A toy quadcopter styled as a bird of prey needs a beak in a second colour, closing the front of its head.

Requirements, with x forward from the craft's middle, y from its centreline, z from the ground:

- Canopy above: ABS, 1 mm thick. At x 49 its outer face passes through (y, z) = (0, 43.3), (3.4, 42.2), (6.2, 40.4), (9.0, 37.9). From y 5.4 outward there, a field is sunk 0.2 mm below this line; behind it, from y 4.8, the inner face steps in by as much. The beak is glued inside it.
- Canopy's front edge: starts at x 45.2 on the deck and leans forward 59° from upright.
- Canopy bulkhead: front face at x 48, lower edge at z 36.8.
- Deck: top at z 34.5, nose ending at x 51, 12 mm wide there.
- A light beam 4 mm wide runs forward along z 27 and must stay free.
- The guard rings reach x 83; the beak must end well behind that to be spared in head-on crashes.
- 100,000 pieces a year.

The beak is glued to an ABS canopy, so ABS is the natural match, injection moulded in its own colour.

A collar 1 mm long follows the canopy's inner face with 0.05 mm left for glue. It sits against the bulkhead, behind the leaning front edge, so that a pull on the beak works against the canopy as well as the glue. Below deck level the jaw starts at x 51.05 and backs onto the deck's nose, which takes a push from the front.

The tip ends at x 63.9, about 19 mm behind the front of the rings. The lowest point is at about z 32, well above the light beam.

The piece is hollow from behind as far as x 60, to save weight and avoid a thick lump. A hollow that ends at x 57 is not enough: the solid tip then starts 9 mm wide and 6 mm high, a lump over 4 mm thick beside walls of 1 to 2 mm, which cools slowly and sinks. So the hollow runs on to x 60, narrowing to 1.6 mm wide and 1.9 mm high there; that leaves about 3 mm at the thickest. The mould draws it along its length, off a core from behind. A groove along each side forms the line of the mouth.

The model, in CadQuery:

```python
"""Beak."""

import math
import cadquery as cq

SEAM = 27  # frame on lower shell
DECK = 34.5  # top of the rings and the deck
DECK_LINE = [(51, 6), (47, 12.6), (30, 19.5), (23, 21.6), (-5, 21.6), (-17, 18.8), (-22.9, 25.9), (-25.5, 20.5), (-36, 15.5), (-47, 12.6), (-49.6, 10.3), (-52.6, 2), (-50.6, 0.9)]
CANOPY_SHARES = (0, 0.3, 0.55, 0.8, 0.94)
CANOPY = [
    (-54, 17.5, (34.9, 34.9, 34.8, 34.6, 33.8)),
    (-43, 17.5, (37.0, 36.5, 36.0, 35.5, 34.6)),
    (-32, 17.5, (39.2, 38.9, 38.1, 37.2, 35.8)),
    (-20, 17.5, (41.0, 40.3, 39.0, 38.2, 36.5)),
    (-8, 17.5, (42.3, 41.3, 39.9, 38.8, 36.8)),
    (4, 17.5, (43.6, 42.9, 41.6, 39.5, 37.0)),
    (16, 17.5, (45.0, 44.3, 42.8, 40.0, 37.1)),
    (28, 17.2, (46.0, 45.0, 43.0, 39.8, 36.9)),
    (39, 15, (45.5, 44.3, 42.2, 39.1, 36.4)),
    (49, 11.3, (43.3, 42.2, 40.4, 37.9, 35.8)),
    (58, 6.8, (40.2, 39.5, 38.3, 36.5, 35.0)),
]
CANOPY_WALL = 1
EYE_STREAK, STREAK_DEPTH = [(45, 6.2), (47.1, 5.6), (53, 5), (53, 11), (47.5, 9.8), (44.2, 8.3)], 0.2  # a shallow field from the eye to the brow's edge
BEAK = [(48, 8.2, 31.8, 40.4), (53, 6.5, 32.1, 39.6), (57, 4.5, 32.5, 38.5), (61, 2.4, 33, 36.7), (63.2, 1.1, 33.5, 35.4), (63.9, 0.4, 34, 34.7)]  # x, half width, bottom, top
BEAK_LIP = 34.3
BEAK_HOLLOW = (60, 0.8, 34.1, 36)  # the hollow's front end, in the same order as BEAK; keeps the solid tip from sinking
MOUTH = [(47, 7.7, 36.1), (52, 5.6, 35.7), (56, 4.3, 35.2), (60, 3.1, 34.9)]  # floor line of the groove in each side of the beak


def hull(depth=0):
    """The canopy's skin, or the surface that lies so deep under it, closed well below the deck."""
    sections = []
    for k, (x, half, heights) in enumerate(CANOPY):
        before, after = CANOPY[max(k - 1, 0)], CANOPY[min(k + 1, len(CANOPY) - 1)]
        narrowing = (after[1] - before[1]) / (after[0] - before[0])
        line = [*(cq.Vector(half * share, z) for share, z in zip(CANOPY_SHARES, heights)), cq.Vector(half + 0.45, DECK - 3)]
        ways = [cq.Vector(1, 0), *((c - b).normalized() + (b - a).normalized() for a, b, c in zip(line, line[1:], line[2:])), cq.Vector(0.1, -1)]
        line = [p + cq.Vector(way.normalized().y * math.hypot(1, narrowing), -way.normalized().x * 1.03) * depth for p, way in zip(line, ways)]
        arch = [(-p.x, p.y) for p in line[:0:-1]] + [(p.x, p.y) for p in line]
        sections.append(cq.Workplane("YZ", origin=(x, 0, 0)).spline(arch).close().val())
    return cq.Workplane(obj=cq.Solid.makeLoft(sections))


def streak_backs(play=0):
    """Under the eyes' fields the wall steps in, and keeps its thickness."""
    return (
        cq.Workplane("XY", origin=(0, 0, DECK - 1))
        .polyline(EYE_STREAK)
        .close()
        .offset2D(0.6 + play, "intersection")
        .extrude(47 - (DECK - 1))
        .cut(hull(CANOPY_WALL + STREAK_DEPTH + play))
        .mirror("XZ", union=True)
    )


def beak_body(wall=0):
    rows = [(x - (wall > 0) * (x == BEAK[0][0]), half - wall * 2.1, low + wall * 1.2, top - wall * 1.15) for x, half, low, top in BEAK if not wall or half > 3]
    if wall:
        rows.append(BEAK_HOLLOW)
    sections = []
    for x, half, low, top in rows:
        shoulder = BEAK_LIP + (top - BEAK_LIP) * 0.68
        sections.append(
            cq.Workplane("YZ", origin=(x, 0, 0))
            .spline([(-half, BEAK_LIP), (-half * 0.55, shoulder), (0, top), (half * 0.55, shoulder), (half, BEAK_LIP)])
            .spline([(half, BEAK_LIP), (0, low), (-half, BEAK_LIP)])
            .close()
            .val()
        )
    return cq.Workplane(obj=cq.Solid.makeLoft(sections))


def mouth():
    sections = [
        cq.Workplane("YZ", origin=(x, 0, 0)).polyline([(y, z), (y + 3, z - 0.9), (y + 3, z + 2.4)]).close().val()
        for x, y, z in MOUTH
    ]
    return cq.Workplane(obj=cq.Solid.makeLoft(sections, True))


def make_beak():
    """Hollow from behind. Its collar is cemented between the brow and the canopy's bulkhead, and its jaw stops on the deck's nose."""
    rear, half = BEAK[0][:2]
    collar = (
        cq.Workplane("XY", origin=(rear, 0, DECK - 1))
        .box(1, 2 * (half + 0.2), 47 - (DECK - 1), centered=(False, True, False))
        .intersect(hull(CANOPY_WALL + 0.05))
        .cut(streak_backs(0.05))
    )
    nose = cq.Workplane("XY", origin=(rear - 1, 0, SEAM)).box(
        DECK_LINE[0][0] + 0.05 - (rear - 1), 20, DECK - SEAM, centered=(False, True, False)
    )
    return (
        beak_body()
        .cut(mouth().mirror("XZ", union=True))
        .union(collar)
        .cut(beak_body(CANOPY_WALL))
        .cut(nose)
    )


result = make_beak()
```
